Each folding arm of a six-rotor sprayer ends at a fixed root, 12,000 a year, clamped between two plates whose inner faces are 48 mm apart; x runs out along the arm from the hinge line and y across it. Four M5 bolts pass at x = -28 and -60, y = ±20, the hinge pin stands at (0, 26), and the arm's round knuckle, 46.5 mm across, is only 38 mm across from x = 3 to its end at x = -8, carries a band that tapers from 50 mm across at x = 75 to 49.5 at x = 60, and must stop both when open and after folding 118 degrees toward +y. A lock sleeve closes over root and knuckle with a tapered bore, 62.5 mm across at x = 58 and 60.6 at x = 75; two 4.5 mm leads, a 3 mm lead and an 8 mm hose pass along the axis, and a rotor 600 mm out lifts with up to 216 N, outdoors in spray.

The arm brings 216 x 0.6 = 130 N m, and the shape combines a pipe, a stop and a curved tongue. At 12,000 a year that is a die casting in A380, with a slide for the hollow side. A380 holds 3 to 4% copper and corrodes in spray, so the casting is painted.

A tongue reaches from the root to x = 75 and wraps round the side of the knuckle away from the pin. Its outside follows the sleeve's taper with 0.02 mm to spare, so screwing the sleeve on draws tongue and knuckle together. Casting and paint can shift that radius by about 0.1 mm, far more than the gap; the taper, 0.95 mm in 17, takes this up within 1.8 mm of the sleeve's travel. At the tongue's foot a heel meets the knuckle's end at x = -8 and sets the open position.

A lug beside the pin stops the knuckle after 118 degrees. Braces 3.6 mm thick back up the lug and the tongue.

The leads and hose run through a pipe with a 26 mm bore, flared at the hinge so that folding does not drag them over an edge. Four bolt posts and thin webs fill the 48 mm between the plates, so the bolts clamp solid metal.

CAD program (FreeCAD, mm):

```python
"""Hinge root."""

import math

import FreeCAD as App
import Part
from FreeCAD import Vector

SIDE_FOLD = 118
DRAFT = 1
DIE_DRAFT = 1.5
CLEAR_M5 = 5.5
PIN_Y = 26
ROOT_HALF = 24
ROOT_BACK, ROOT_FACE, ROOT_PIPE, ROOT_BORE = -68, -12, 33, 26
ROOT_BOLTS = [(x, y) for x in (-28, -60) for y in (-20, 20)]
SOCKET_R = 23.25
BAND_R = 25
TONGUE_END, TONGUE_HALF, TONGUE_EDGE = 75, 23.7, (-8, -18)  # the tongue wraps round the knuckle as far as this y at its root and its tip
MOUTH_R = 16.2  # root and knuckle are flared where the cables cross
SLEEVE_START = 58
LOCK_CONE = (31.25, 30.3)  # radius of the sleeve's skirt at its mouth and at the tongue's tip
KNUCKLE_BACK = -8


def tan(degrees):
    return math.tan(math.radians(degrees))


def strip(a, b, width):
    a, b = Vector(*a), Vector(*b)
    side = (b - a).normalize().cross(Vector(0, 0, width / 2))
    return [a + side, b + side, b - side, a - side]


def inset(outline, by):
    """An anticlockwise outline, moved in with mitred corners."""
    moved = []
    for a, b, c in zip(outline[-1:] + outline[:-1], outline, outline[1:] + outline[:1]):
        m, n = (Vector(0, 0, 1).cross(edge.normalize()) for edge in (b - a, c - b))
        moved.append(b + (m + n) * (by / (1 + m.dot(n))))
    return moved


def polygon(outline, z=0):
    """The closed outline, raised to z."""
    points = [p + Vector(0, 0, z) for p in outline]
    return Part.makePolygon(points + points[:1])


def prism(outline, z0, z1):
    return Part.Face(polygon(outline, z0)).extrude(Vector(0, 0, z1 - z0))


def parted(outline, half, draft):
    """The outline at both ends, with draft from a parting halfway between them."""
    middle = inset(outline, -half * tan(draft))
    return Part.makeLoft([polygon(outline, -half), polygon(middle), polygon(outline, half)], True, True)


def turned(profile, at, axis, side):
    """A solid of revolution from (radius, height) corners, with its seam toward the given side."""
    corners = [at + side * r + axis * h for r, h in profile]
    return Part.Face(polygon(corners)).revolve(at, axis, 360)


def along_x(profile):
    return turned(profile, Vector(0, 0, 0), Vector(1, 0, 0), Vector(0, 1, 0))


def parted_round(d, half, draft, x, y):
    """A round of diameter d at the parting, narrowing toward both ends (widening, for a negative draft)."""
    end = d / 2 - half * tan(draft)
    profile = [(0, -half), (end, -half), (d / 2, 0), (end, half), (0, half)]
    inward = Vector(0, -y, 0).normalize()  # the seam hides under the cross rib
    return turned(profile, Vector(x, y, 0), Vector(0, 0, 1), inward)


def tongue_room():
    """What lies inside the root's tongue and pipe: the knuckle's place and the cable way."""
    bore, tip = ROOT_BORE / 2 + (ROOT_FACE - 3 - ROOT_BACK) * tan(DRAFT), BAND_R + 0.05
    mouth = [(bore, ROOT_FACE - 3), (bore + 0.6, ROOT_FACE - 1.2), (MOUTH_R - 0.2, ROOT_FACE + 0.6), (MOUTH_R, KNUCKLE_BACK)]
    return along_x([(0, ROOT_BACK), (ROOT_BORE / 2, ROOT_BACK), *mouth, (tip - (TONGUE_END - KNUCKLE_BACK) * tan(DRAFT), KNUCKLE_BACK), (tip, TONGUE_END), (0, TONGUE_END)])


TONGUE_PLAN = [Vector(ROOT_FACE - 2, -40, 0), Vector(TONGUE_END, -40, 0), Vector(TONGUE_END, TONGUE_EDGE[1], 0), Vector(ROOT_FACE - 2, TONGUE_EDGE[0], 0)]

pin = Vector(0, PIN_Y, 0)
fold = Vector(math.cos(math.radians(SIDE_FOLD)), math.sin(math.radians(SIDE_FOLD)), 0)
back = Vector(-fold.y, fold.x, 0)
stop = [pin + fold * s - back * (PIN_Y - SOCKET_R - ROOT_HALF * tan(DRAFT)) for s in (13, 20)]  # the lug that ends the fold
flange = [Vector(ROOT_FACE - 3, -28, 0), Vector(ROOT_FACE, -28, 0), Vector(ROOT_FACE, 33, 0), *stop, stop[1] + back * 4, Vector(ROOT_FACE - 3, 35, 0)]

root = along_x([(0, ROOT_FACE - 2), (28, ROOT_FACE - 2), (28.5, SLEEVE_START - 4), (LOCK_CONE[0] - 0.02, SLEEVE_START), (LOCK_CONE[1] - 0.02, TONGUE_END), (0, TONGUE_END)])
root = root.common(prism(TONGUE_PLAN, -TONGUE_HALF, TONGUE_HALF))  # tongue, with the heel that the open knuckle butts on
root = root.fuse(parted(flange, ROOT_HALF, DRAFT)).removeSplitter()
pipe = along_x([(0, ROOT_BACK), (ROOT_BORE / 2, ROOT_BACK), (ROOT_PIPE / 2, ROOT_BACK + 0.04), (ROOT_PIPE / 2, ROOT_FACE - 1), (0, ROOT_FACE - 1)])
root = root.fuse(pipe).removeSplitter()
root = root.fuse([parted_round(13.6, ROOT_HALF, DIE_DRAFT, x, y) for x, y in ROOT_BOLTS]).removeSplitter()
root = root.fuse([parted(strip((x, -y), (x, y), 2.2), ROOT_HALF, DRAFT) for x, y in ROOT_BOLTS if y > 0]).removeSplitter()  # cross ribs
root = root.fuse([parted(strip((-60, y), (-28, y), 2.2), ROOT_HALF, DRAFT) for y in (-15.5, 15.5)]).removeSplitter()  # shear webs between the plates
root = root.fuse([parted(strip((-25, a), (ROOT_FACE - 2, b), 3.6), ROOT_HALF, DRAFT) for a, b in ((23, 31), (-22, -25.6))]).removeSplitter()  # braces of the lug and the tongue
root = root.cut(tongue_room())
root = root.cut([parted_round(CLEAR_M5, ROOT_HALF, -DIE_DRAFT, x, y) for x, y in ROOT_BOLTS])

result = root.removeSplitter()
Part.show(result)
```
